Eight cables enter a robot's base through a rear panel and must be held still before they start to twist. This part carries their clip.

- It fixes to the panel's flat inner face, which has two M4 threads side by side, 20 mm apart.
- It offers a flat seat, facing down, for a rubber-lined clip with one M6 screw. The screw's axis is 121 mm from the panel, midway between the two threads. The seat lies 18 mm below the line through the two threads.
- The clip's nut goes on above the seat and needs spanner room. The underside of the base's iron deck is 15 mm above the seat.
- Someone tugging the cables may load the clip with 100 N up or down.
- The panel comes out with the bracket and clip still on it.
- The inside of the base can be damp.
- 300 a year.

The job is a shelf 121 mm out from a wall, so one bend does it: a short foot on the panel and a long arm under it. I cut it from 4 mm S235, bend it once and zinc plate it against damp.

The arm is 40 mm wide. A tug of 100 N acts about 117 mm from the foot's inner face: 11.7 N m on 107 mm³ gives 110 MPa, under half the steel's yield. An upward tug works the foot harder, across its two holes: 11.9 N m on 83 mm³ gives 144 MPa, about 60% of the yield of 235 MPa, which still holds. The arm's end moves about 1.2 mm and the foot's own bending adds up to 0.6 mm, which cables don't mind.

The foot is 30 mm long, with its two 4.5 mm holes 18 mm from the clip's seat. That keeps the screw heads clear of the bend, which has a 4 mm inner radius. The arm runs 10 mm past the centre of the 6.6 mm clip hole. Its top is open, so the nut is easy to hold while the panel is out. In the base the deck leaves 11 mm above the arm, enough for the nut and a short screw end but not for a hand.

The model, in build123d:

```python
"""Clip bracket, modelled standing on its foot: the panel's inner face is z = 0, +X is up in the robot, and the long arm is the upright, with the clip's seat at x = 0."""

from typing import NamedTuple
from build123d import *

CLEAR = {3: 3.4, 4: 4.5, 5: 5.5, 6: 6.6, 8: 9, 10: 11, 16: 18}
BASE_BACK = -200
WINDOW_Z = 88
PANEL_W, PANEL_H, PANEL_T = 236, 146, 4  # connector plate
GASKET_GAP = 1.2
BRACKET_T = 4
BOARD_SCREWS = (36, 62)
BOARD_Y = 50
BATTERY_Z, BATTERY_Y, BATTERY_SCREWS = 117, -48, 66  # outside on the connector plate
BATTERY_COVER_SCREWS = (36, 198)
BUSH_D = 14
BUSH_Y = 2
BASE_CLIP_AT = (-80, 57, 94)
SOCKET_Z = 56
SOCKET_SCREWS_W = 32


class Socket(NamedTuple):
    """A heavy-duty bulkhead socket. Each cable ends in an insert of its own, which clips into the frame from behind."""

    y: float
    screws: float
    body: float
    inserts: dict  # cable: place, length and rows of contacts


POWER_SOCKET = Socket(52, 83, 73, {"motor 1": (7.5, 15, 14, 2), "motor 2": (-7.5, 15, 14, 2), "motor 3": (-7.5, 0, 14, 2), "power 4 to 6": (0, -15, 29, 3)})  # size 10B
ENCODER_SOCKET = Socket(-52, 70, 60, {"encoder 1": (7.5, 7.5, 14, 3), "encoder 2": (-7.5, 7.5, 14, 3), "encoder 3": (-7.5, -7.5, 14, 3), "signals 4 to 6": (7.5, -7.5, 14, 3)})  # size 6B


class Clip(NamedTuple):
    """A rubber-lined P-clip, DIN 3016."""

    d: float
    w: float
    t: float  # band and rubber
    arm: float
    screw: int


BASE_CLIP = Clip(27, 15, 2.8, 23, 6)  # its eight cables settle into 27.8


def grid(w, h, x=0, y=0):
    return [(x + i * w / 2, y + j * h / 2) for i, j in ((1, 1), (-1, 1), (-1, -1), (1, -1))]


def facing(way, x=0, y=0, z=0):
    """The plane at x, y, z that looks along "+X", "-Y" and so on."""
    out = Vector(*[float(way[0] + "1") * (way[1] == k) for k in "XYZ"])
    return Plane((x, y, z), x_dir=(0, 0, 1) if way[1] == "X" else (1, 0, 0), z_dir=out)


def outline(points, plane=Plane.XY):
    """A face through the points; a third number rounds that corner."""
    with BuildSketch(plane) as sketch:
        with BuildLine():
            Polyline(*[p[:2] for p in points], close=True)
        make_face()
        for p in points:
            if len(p) > 2 and p[2]:
                fillet(sketch.vertices().sort_by_distance((*p[:2], 0))[0], p[2])
    found = sketch.sketch.face()
    return found if found.normal_at().dot(plane.z_dir) > 0 else -found


def rod(d, z0, z1, plane=Plane.XY, points=((0, 0),), mode=Mode.ADD):
    with Locations(*[plane.location * Pos(x, y, (z0 + z1) / 2) for x, y in points]):
        Cylinder(d / 2, abs(z1 - z0), mode=mode)


def block(x, y, z, mode=Mode.ADD):
    with Locations((sum(x) / 2, sum(y) / 2, sum(z) / 2)):
        Box(abs(x[1] - x[0]), abs(y[1] - y[0]), abs(z[1] - z[0]), mode=mode)


class Cut(NamedTuple):
    """A machined feature. Its face looks out of the metal."""

    name: str
    kind: str  # face, pocket, slot (from its first point to its second), seat, bore, groove (for an O-ring; d is its inner wall), sink, recess (ends in a drill's point), drill, ream, ream blind, tap, tap through
    face: Plane
    d: float  # a pocket: (length, width, corner radius)
    depth: float  # face and pocket: how far above the face the metal is taken away
    points: tuple = ((0, 0),)
    pitch: float = 0  # of a fine thread
    boss: float = 0  # diameter that a face leaves standing in its middle
    ramp: bool = False  # a seat that an O-ring enters

    def at(self, lift=0):
        return [self.face.location * Pos(x, y, lift) for x, y in self.points]

    def from_behind(self):
        """The same through holes, entered from their far end."""
        return self._replace(face=Plane(self.face.location * Pos(0, 0, -self.depth) * Rot(180, 0, 0)), points=[(x, -y) for x, y in self.points])


def named(*cuts):
    return {cut.name: cut for cut in cuts}


PANEL_SCREWS = [(WINDOW_Z + i * (PANEL_H - 14) / 2, j * (PANEL_W - 14) / 2) for i in (-1, 1) for j in (-1, 0, 1)]
PANEL_OUT, SOCKETS = facing("+Z", z=PANEL_T), (POWER_SOCKET, ENCODER_SOCKET)
PANEL_CUTS = named(
    Cut("screws", "cut", PANEL_OUT, CLEAR[5], PANEL_T, PANEL_SCREWS),
    Cut("grommet", "cut", PANEL_OUT, BUSH_D, PANEL_T, [(BATTERY_Z, BUSH_Y)]),
    Cut("socket screws", "tap through", PANEL_OUT, 4, PANEL_T, [p for s in SOCKETS for p in grid(SOCKET_SCREWS_W, s.screws, SOCKET_Z, s.y)]),
    Cut("cover screws", "tap through", PANEL_OUT, 4, PANEL_T, grid(*BATTERY_COVER_SCREWS, BATTERY_Z)),
    Cut("bracket screws", "tap through", PANEL_OUT, 4, PANEL_T, grid(0, 20, BASE_CLIP_AT[2] + 18, BASE_CLIP_AT[1])[1:3]),
    Cut("board screws", "tap through", PANEL_OUT, 3, PANEL_T, grid(*BOARD_SCREWS, BATTERY_Z, BOARD_Y)),
    Cut("battery screws", "tap through", PANEL_OUT, 3, PANEL_T, grid(0, BATTERY_SCREWS, BATTERY_Z, BATTERY_Y)[1:3]),
)


class Angle(NamedTuple):
    """A bracket with one bend: the foot runs along +X from the upright's outer face; holes are (distance, y, d)."""

    t: float
    w: float
    foot: float
    upright: float
    foot_holes: list
    upright_holes: list
    forked: bool = False  # the upright's holes are open to its end


CLIP_REACH = BASE_CLIP_AT[0] - BASE_BACK + GASKET_GAP
CLIP_BRACKET = Angle(BRACKET_T, 40, 30, CLIP_REACH + 10, [(z - BASE_CLIP_AT[2], BASE_CLIP_AT[1] - y, CLEAR[4]) for z, y in PANEL_CUTS["bracket screws"].points], [(CLIP_REACH, 0, CLEAR[BASE_CLIP.screw])])
a = CLIP_BRACKET

with BuildPart() as piece:
    extrude(outline([(0, 0, 2 * a.t), (a.foot, 0), (a.foot, a.t), (a.t, a.t, a.t), (a.t, a.upright), (0, a.upright)], Plane.XZ), a.w / 2, both=True)
    for x, y, d in a.foot_holes:
        rod(d, 0, a.t, points=[(x, y)], mode=Mode.SUBTRACT)
    for z, y, d in a.upright_holes:
        rod(d, 0, a.t, Plane.YZ, [(y, z)], Mode.SUBTRACT)
        if a.forked:
            block((0, a.t), (y - d / 2, y + d / 2), (z, a.upright), Mode.SUBTRACT)

result = piece.part
```
